Two rods move a biped's foot by pulling and pushing at the heel. This cross shaft gives them their hold.
- It sits in the heel post, an aluminium part 22 mm wide with a boss 28 mm across, bored to suit the shaft. It must neither turn nor creep.
- At each end is a rod-end ball, 16 mm wide, with its centre 57 mm from the middle. An M8 button screw, 30 mm long, goes through each ball into the shaft.
- Each rod pushes or pulls with 2.2 kN, square to the shaft, and reverses every stride. With the toes right down it can reach 3.8 kN, to which the controller limits it.
- The rods must come off without disturbing the shaft.
- Four shafts a year, for dry outdoor use.

Each end is a cantilever from the post's face. The arm is 57 − 11 = 46 mm, so 2.2 kN bends the shaft with 101 N·m, first one way and then the other. At 12 mm diameter that would be nearly 600 MPa, too much for a reversing load. The ends are 16.5 mm thick and begin 4 mm outside the post. There it is about 210 MPa, or at most 260 with the notch of the step, which smooth 42CrMo4, quenched and tempered, bears well, and the rare 3.8 kN makes that about 450 MPa, still below yield.

The seat is thicker than the ends. The bending peaks at the edge of the press fit, where fretting leaves this steel only some 200 MPa of its 500 for a reversing load. A 17.04 mm seat would see 208 MPa there, and might crack in running. At 20.05 mm it sees about 130 MPa. The rare 3.8 kN makes that about 220, which would have to come back hundreds of thousands of times to start a crack. I ask the post's designer for a 20 mm bore, which leaves the boss 4 mm of wall.

I turn it from bar, 98 mm long, so that its ends meet the balls. The middle 22 mm is ground to 20.05 mm for a press fit in a 20 mm bore. The ends are 3.5 mm slimmer than the bore, so the shaft slides through freely until its seat arrives, and only the seat is ground. Outside the post a 3 mm taper joins the two diameters: it leads the seat into the bore, and runs out into the end with a 5 mm radius.

The M8 threads are 17 mm deep, for the 14 mm of screw beyond the ball. They end well outside the post, where bending is less.

The model, in CadQuery:

```python
"""Heel shaft."""

import cadquery as cq

HEEL_Y = 57
PRESS = 0.05
LEAD_IN = 0.5
PITCH = {3: 0.5, 4: 0.7, 5: 0.8, 6: 1, 8: 1.25, 10: 1.5, 18: 0.5}
POST_HALF = 11
HEEL_SHAFT = 20  # the post's bore; in one of 17 the shaft might crack from fretting at the seat's edge
SHAFT_END = 16.5
SHAFT_TAPER, SHAFT_RADIUS = 3, 5  # from the seat down to each end, outside the post
BALL_WIDTH = 16


def tap_blind(body, face, size, depth):
    """A blind thread, drilled three pitches deeper."""
    return (
        body.faces(face)
        .workplane(origin=(0, 0, 0))
        .cboreHole(size - PITCH[size], size, depth, depth + 3 * PITCH[size])
    )


end, press, free = HEEL_Y - BALL_WIDTH / 2, HEEL_SHAFT + PRESS, SHAFT_END
taper_end = POST_HALF + SHAFT_TAPER
shaft = (
    cq.Workplane("XZ")
    .polyline([
        (0, -end),
        (free / 2, -end),
        (free / 2, -taper_end),
        (press / 2, -POST_HALF),
        (press / 2, POST_HALF),
        (free / 2, taper_end),
        (free / 2, end),
        (0, end),
    ])
    .close()
    .revolve(360, (0, 0, 0), (0, 1, 0))
)
shaft = (
    shaft.edges("%CIRCLE")
    .filter(lambda e: abs(abs(e.Center().z) - taper_end) < 0.01)
    .fillet(SHAFT_RADIUS)
)
shaft = shaft.faces("<Z or >Z").edges().chamfer(LEAD_IN)
for face in (">Z", "<Z"):
    shaft = tap_blind(shaft, face, 8, 17)

result = shaft
```
